Under the nose of a small quadcopter a 7 g camera pod tilts through 90°. Design the piece that hangs it from the body. The datum is the middle of the tilt axis: x along it, y to the tail, z up, in mm.

- The body's floor is at z 13.3 and 1.2 thick, with 1.9 mm screw holes at (±15.5, 7) and 1.7 mm locating holes at (±15.5, 11).
- Behind the pod the body is open over x ±17.9, z 1.2 to 13.3, at y 12.7. Close it.
- The pod is 26.2 wide, and its rear sweeps a radius of 12.3.
- Right pivot: a 6 mm hollow trunnion to x 14.5. Four leads leave it for the body with their plugs already on.
- Left pivot: a fixed square shaft, 3.6 mm across flats, standing on a corner, from x −13.2 to −16.2. It must not turn under 15 mN m.
- Separate caps cover the front halves of both pivots from y 0, each with a 1.4 mm screw at z 5.3 and a 1.4 mm pin at z −7.2, both at x ±15.5.

Both pivots have to be laid in from the front, so the bracket holds only their rear halves and is split on the tilt axis. Two round cheeks of 9.2 mm radius start at x ±13.3, 0.2 mm outside the pod. A 1.2 mm plate joins them at y 12.7, 0.4 mm behind the pod's sweep, and closes the opening in the body.

It is moulded in ABS. The mould opens along y, and one slide forms the flat top with its two 1.6 mm pegs and two screw pilots.

The right cheek has a 6.2 mm half bearing. Its cable way is open inward and downward, so the leads are laid in and needn't be threaded with their plugs on. The left cheek has a vee that is 0.08 mm tight on the square shaft. When the cap's screw closes it, the shaft is pinched and has no free play. The cheeks are hollowed between the screws to keep their walls thin. If the lower hollows ended flat at y 5.8 and the hollows from the tail at y 9, both cheeks would be solid through 4 to 4.4 mm behind the lower hollows and under the top screw pilots, over three times the plate's 1.2 mm, and would sink and hold voids there. So the back of each lower hollow slopes with the cheek's underside, from y 5.8 at z −5.3 to y 11.5 at z 0.9, which leaves a wall of 1.3 mm, and stays at y 11.5 above that. The hollows from the tail run on to y 6.2 between z 5.1 and 7.5, 1.2 mm below the pilots.

Where the cable way crosses the plate, from y 12.7 back, it has no floor. One would be a film only 0.3 mm thick, which may not fill or will break, and the lower edge of the body's opening lies just beneath.

The part in FreeCAD (millimetres):

```python
"""Camera bracket. The rear halves of both cheeks, bridged by the plate that closes the opening in the body."""

import FreeCAD as App
import Part
from FreeCAD import Vector
from math import copysign, cos, radians, sin, tan

WALL = 1.2
THIN = 1.1  # the thinner walls of the cheeks
DRAFT = 0.7
FIT = 0.2  # on the diameter, wherever a moulded piece turns or slides in
SIDES = (1, -1)
PILOT = 1.35
PILOT_DEPTH = 4.6
SOCKET = 1.2  # how far a boss or peg enters the piece that it locates
TIGHT = 0.08  # interference of a moulded press fit
SMALL_PILOT = 1.1
SMALL_DEPTH = 3.7
CHIN_Z = 32.8
SEAM_Z = 20.7
SKIRT_Y = -47.6
TILT_Y = -60.3
TILT_Z = 19.5
TRUNNION_D = 6
SHAFT_SQUARE = 3.6
SHAFT_END_X = -16.2
CHEEK_R = 9.2
CHEEK_IN = 13.3
CHEEK_OUT = 17.7
CHEEK_BOSS_R = 6.6
CHEEK_BOSS_X = 19.6
CHEEK_X, CHEEK_TOP, CHEEK_SCREW_Z, CHEEK_PIN_Z = (CHEEK_IN + CHEEK_OUT) / 2, CHIN_Z - TILT_Z, 5.3, -7.2
BRACKET_BACK, BRACKET_SCREW_Y, BRACKET_PEG_Y, BRACKET_PEG_D = SKIRT_Y - TILT_Y + WALL, 7, 11, 1.6

TOP_VIEW = App.Placement()
SIDE_VIEW = App.Placement(Vector(0, 0, 0), App.Rotation(Vector(1, 1, 1), 120))  # sketches are (y, z), and heights run along x
FRONT_VIEW = App.Placement(Vector(0, 0, 0), App.Rotation(Vector(1, 0, 0), 90))  # sketches are (x, z), and heights run toward the nose


def pairs(*places):
    """Each place, and its mirror image on the left."""
    return [(side * x, *rest) for x, *rest in places for side in SIDES]


def handed(corners, side):
    return [(side * x, *rest) for x, *rest in corners]


def oblong(x0, x1, y0, y1, r=0):
    return [(x0, y0, r), (x1, y0, r), (x1, y1, r), (x0, y1, r)]


def polar(r, angle, about=(0, 0)):
    return about[0] + r * cos(radians(angle)), about[1] + r * sin(radians(angle))


def turns(corners):
    """Each corner with its radius and the directions of the sides that arrive and leave."""
    points = [Vector(c[0], c[1], 0) for c in corners]
    for k, (c, p) in enumerate(zip(corners, points)):
        arrive = (p - points[k - 1]).normalize()
        leave = (points[(k + 1) % len(points)] - p).normalize()
        yield p, c[2] if len(c) > 2 else 0, arrive, leave


def inset(corners, by):
    """The outline that runs a distance inside this one."""
    way = copysign(1, sum(a[0] * b[1] - a[1] * b[0] for a, b in zip(corners, [*corners[1:], corners[0]])))
    moved = []
    for p, r, a, b in turns(corners):
        q = p + Vector(-a.y - b.y, a.x + b.x, 0) * (way * by / (1 + a.dot(b)))
        moved.append((q.x, q.y, r and max(r - by * copysign(1, way * a.cross(b).z), 0.3)))
    return moved


def outline(corners, plane=TOP_VIEW, height=0):
    """The wire of a polygon with rounded corners."""
    bends = []
    for p, r, a, b in turns(corners):
        bend = [p]
        if r:
            half = a.getAngle(b) / 2
            middle = (b - a).normalize() * (r * (1 / cos(half) - 1))
            bend = [p - a * (r * tan(half)), p + middle, p + b * (r * tan(half))]
        bends.append([plane.multVec(q + Vector(0, 0, height)) for q in bend])
    edges = []
    for bend, following in zip(bends, [*bends[1:], bends[0]]):
        if len(bend) == 3:
            edges.append(Part.Arc(*bend).toShape())
        edges.append(Part.LineSegment(bend[-1], following[0]).toShape())
    return Part.Wire(edges)


def blend(levels, plane=TOP_VIEW):
    """A ruled loft through (height, corners)."""
    return Part.makeLoft([outline(corners, plane, z) for z, corners in levels], True, True)


def pad(corners, start, end, draft=DRAFT, plane=TOP_VIEW):
    """An outline drawn out from one height to another, narrowing by its draft on the way."""
    return blend([(start, corners), (end, inset(corners, abs(end - start) * tan(radians(draft))))], plane)


def pins(places, d, start, end, draft=0, plane=TOP_VIEW):
    """Round bosses of diameter d at the start, which narrow by their draft toward the end."""
    length = abs(end - start)
    radii = [d / 2, d / 2 - length * tan(radians(draft))][:: 1 if end > start else -1]
    half_turn = App.Rotation(Vector(0, 0, 1), 180)  # in the side view, seams then face the nose, clear of the bracket
    solids = []
    for x, y in places:
        pin = Part.makeCone(*radii, length) if draft else Part.makeCylinder(d / 2, length)
        pin.Placement = plane.multiply(App.Placement(Vector(x, y, min(start, end)), half_turn))
        solids.append(pin)
    return solids


def across(profile, reach):
    """A side profile drawn out to both sides."""
    return Part.Face(outline(profile, SIDE_VIEW, -reach)).extrude(Vector(2 * reach, 0, 0))


def lean(depth):
    return abs(depth) * tan(radians(DRAFT))


def plan_wedge(half, way, reach=20):
    """A plan that narrows from the split toward the nose (way -1) or the tail (way 1), to give flat flanks their draft."""
    return [(-half, 0), (half, 0), (half - lean(reach), way * reach), (lean(reach) - half, way * reach)]


def on_edge(square, r=0):
    """A square that stands on a corner."""
    return [(*polar(square / 2 / cos(radians(45)), angle), r) for angle in range(0, 360, 90)]


def cheek_bosses(way):
    """The round steps on the outside of both cheeks."""
    bosses = pins([(0, 0)], 2 * CHEEK_BOSS_R, -CHEEK_BOSS_X, CHEEK_BOSS_X, plane=SIDE_VIEW)[0]
    bosses = bosses.makeChamfer(0.6, [e for e in bosses.Edges if isinstance(e.Curve, Part.Circle)])
    return bosses.common(pad(plan_wedge(CHEEK_BOSS_X, way), -20, 20, 0))


def cheek_seat(side, way):
    """Half of the trunnion's bearing (right) or of the vee that grips the tilt shaft (left), and the hollow behind it."""
    wall = THIN if side > 0 else 2
    if side > 0:
        seat = pins([(0, 0)], TRUNNION_D + FIT, CHEEK_IN - 1, CHEEK_IN + THIN, plane=SIDE_VIEW)
        seat += pins([(0, 0)], TRUNNION_D + 1.2, CHEEK_IN + THIN, CHEEK_BOSS_X - 1.3, 1, SIDE_VIEW)
    else:
        seat = [pad(on_edge(SHAFT_SQUARE - TIGHT), 1 - CHEEK_IN, SHAFT_END_X - 0.1, 0, SIDE_VIEW)]

    def hollow(reach, low):
        return handed(oblong(CHEEK_IN + wall, reach, low, 2.7, 0.5), side)

    # the back of the deep hollow slopes with the cheek's underside
    seat.append(blend([(-way * y, inset(hollow(CHEEK_OUT - THIN, low), lean(y))) for y, low in ((0, -5.4), (5.8, -5.4), (11.5, 0.75))], FRONT_VIEW))
    seat.append(pad(hollow(CHEEK_BOSS_X - 1.4, -3.2), 0, -way * 4.2, plane=FRONT_VIEW))
    return seat


def cable_way():
    """The way through the right cheek. It is open inward and downward, so that leads are laid in with their plugs on."""
    inner, outer = CHEEK_IN + THIN, CHEEK_OUT - THIN
    return [(inner, 1.4, 0.4), (outer, 1.4, 0.8), (outer, 4, 0.8), (CHEEK_IN - 2, 4, 0.8), (CHEEK_IN - 2, 0), (CHEEK_IN - 0.3, 0), (CHEEK_IN - 0.3, 2.5), (inner, 2.5)]


sill = SEAM_Z - TILT_Z + 0.05
bracket = pins([(0, 0)], 2 * CHEEK_R, -CHEEK_OUT, CHEEK_OUT, plane=SIDE_VIEW)[0]
bracket = bracket.fuse(across([(0, 0), polar(CHEEK_R, -50), (BRACKET_BACK - WALL, sill - 1), (BRACKET_BACK - WALL - 0.05, sill), (BRACKET_BACK, sill), (BRACKET_BACK, CHEEK_TOP), (0, CHEEK_TOP)], CHEEK_OUT))
bracket = bracket.common(pad(plan_wedge(CHEEK_OUT, 1), -20, 20, 0)).removeSplitter()
bracket = bracket.fuse(cheek_bosses(1)).removeSplitter()

pockets = [pad(oblong(-CHEEK_IN, CHEEK_IN, -20, 20), 0, WALL - BRACKET_BACK, 0.55, FRONT_VIEW)]
for side in SIDES:
    pockets += cheek_seat(side, 1)
    pockets.append(pad(handed(oblong(CHEEK_IN + THIN, CHEEK_OUT - THIN - 0.1, 5, CHEEK_TOP - THIN, 0.6), side), -BRACKET_BACK, -BRACKET_SCREW_Y - 2, plane=FRONT_VIEW))
    # the hollow from the tail runs on under the top screw's pilot
    pockets.append(pad(handed(oblong(CHEEK_IN + THIN + 0.1, CHEEK_OUT - THIN - 0.2, 5.1, 7.5, 0.5), side), -BRACKET_SCREW_Y - 3, -6.2, plane=FRONT_VIEW))
    pockets.append(pad(handed(oblong(CHEEK_IN + THIN, CHEEK_OUT - THIN, 7.2, CHEEK_TOP - THIN, 0.6), side), 0, 2 - BRACKET_SCREW_Y, plane=FRONT_VIEW))
pockets.append(pad(cable_way(), 0, -BRACKET_BACK, 0.55, FRONT_VIEW))
# in the plate the cable way has no floor, which would be a film
pockets.append(pad(oblong(CHEEK_IN + THIN, CHEEK_OUT - THIN, sill - 0.5, 2.7), -BRACKET_BACK, WALL - BRACKET_BACK, plane=FRONT_VIEW))

holes = pins(pairs((CHEEK_X, CHEEK_SCREW_Z)), SMALL_PILOT, 0, -SMALL_DEPTH, plane=FRONT_VIEW)
holes += pins(pairs((CHEEK_X, CHEEK_PIN_Z)), 1.4 + FIT, 0, -1.8, plane=FRONT_VIEW)
holes += pins(pairs((CHEEK_X, BRACKET_SCREW_Y)), PILOT, CHEEK_TOP, CHEEK_TOP - PILOT_DEPTH)
for tool in pockets + holes:
    bracket = bracket.cut(tool)

for peg in pins(pairs((CHEEK_X, BRACKET_PEG_Y)), BRACKET_PEG_D, CHEEK_TOP, CHEEK_TOP + SOCKET, 6):
    bracket = bracket.fuse(peg)

result = bracket.removeSplitter()
Part.show(result)
```
